A soldering cartridge must come back to the same height, centre and direction each time a user changes it. This piece is its seat in the handle. Heights start at the seat and run away from the tip.
- Cartridge: flange 15.8 mm across and 2 mm thick, with three 2.1 mm holes at 6 mm radius; centring step 7.96 mm, 2.5 mm long; then a 5.5 mm stem.
- Clamping nut: M18 × 1 female, reaching to height 6.7.
- Plastic barrel: end face at 9, 15 mm across, tapped M12 × 1 for 13.5 mm.
- Live contacts begin at 21.3; this piece is earthed.
- Push from the tip: 150 N. Heat: about 3 W, up to 11 W while the heater runs at full power.
- With the nut off, the cartridge must not drop out, and fumes must stay below.
- 500 a year.

Repeatable seating needs hard, stable faces, so the bush is turned from 303 stainless, with flange seat, centring bore, seal groove and nut thread cut in one chucking. The 8 mm bore leaves the centring step 0.04 mm of play.

A 2 mm pin, pressed 4.3 mm deep at 6 mm radius, enters one of the flange's holes and sets the direction. The three holes are alike and 120 degrees apart, so the user must bring the same one back to the pin. The bush goes into the barrel with thread locker: without it, undoing the nut could unscrew the bush and turn the pin.

A 20 mm ring from height 7 to 9 bears on the barrel's end and takes the 150 N off the plastic thread. Relief grooves, 2 mm wide, let both threads run out before it.

The O-ring, 1.5 mm thick, lies in a closed groove 8 mm across. On the 5.5 mm stem it has 1.25 mm of room, so it is squeezed by 0.25 mm, or 17%. That holds the cartridge, and the ring stays behind when the stem is pulled.

The bush ends at 19.5, 1.8 mm short of the live contacts.

CAD program (CadQuery, mm):

```python
"""Nose bush. z counts from the cartridge's tip: the seat, height 0, lies at z = 80.5."""

import cadquery as cq

LEAD = 0.3
REAM_UNDER = 0.02
NUT_FLOOR = 78.5
NUT_THREAD = 18
BARREL_THREAD = 12
STOP_FLANGE_T = 2
CENTRING_L = 2.5
INDEX_R = 6
INDEX_PIN_D = 2
INDEX_PIN_DEEP = 4.3
BUSH_D, BUSH_RING = 20, (87.5, 89.5)
BUSH_SPAN = (NUT_FLOOR + STOP_FLANGE_T, 100)
BUSH_BORE = 5.7
RELIEF_W = 2
CENTRING_D, CENTRING_DEEP = 8, CENTRING_L + 0.3
SEAL_SEAT_D = 8
SEAL_GROOVE = (84.5, 86.5)


def turned(*steps):
    """A body of revolution about z through (diameter, z) steps."""
    points = [(0, steps[0][1]), *[(d / 2, z) for d, z in steps], (0, steps[-1][1])]
    return cq.Workplane("XZ").polyline(points).close().revolve(360, (0, 0), (0, 1))


(z0, z1), (ring0, ring1) = BUSH_SPAN, BUSH_RING
nut_root, barrel_root = NUT_THREAD - 1.4, BARREL_THREAD - 1.4
bore_z = z0 + CENTRING_DEEP
groove0, groove1 = SEAL_GROOVE

body = turned(
    (nut_root, z0), (NUT_THREAD, z0 + 0.7), (NUT_THREAD, ring0 - RELIEF_W),
    (nut_root, ring0 - RELIEF_W), (nut_root, ring0), (BUSH_D, ring0),
    (BUSH_D, ring1), (barrel_root, ring1), (barrel_root, ring1 + RELIEF_W),
    (BARREL_THREAD, ring1 + RELIEF_W), (BARREL_THREAD, z1 - 0.7), (barrel_root, z1),
)

# centring seat, bore and seal groove, each mouth with its lead
bore = turned(
    (CENTRING_D + 2 * LEAD, z0), (CENTRING_D, z0 + LEAD), (CENTRING_D, bore_z),
    (BUSH_BORE + 2 * LEAD, bore_z), (BUSH_BORE, bore_z + LEAD), (BUSH_BORE, groove0),
    (SEAL_SEAT_D, groove0), (SEAL_SEAT_D, groove1), (BUSH_BORE, groove1), (BUSH_BORE, z1),
)

index_hole = (
    cq.Workplane("XY", origin=(INDEX_R, 0, z0))
    .circle((INDEX_PIN_D - REAM_UNDER) / 2)
    .extrude(INDEX_PIN_DEEP)
)

result = body.cut(bore).cut(index_hole)
```
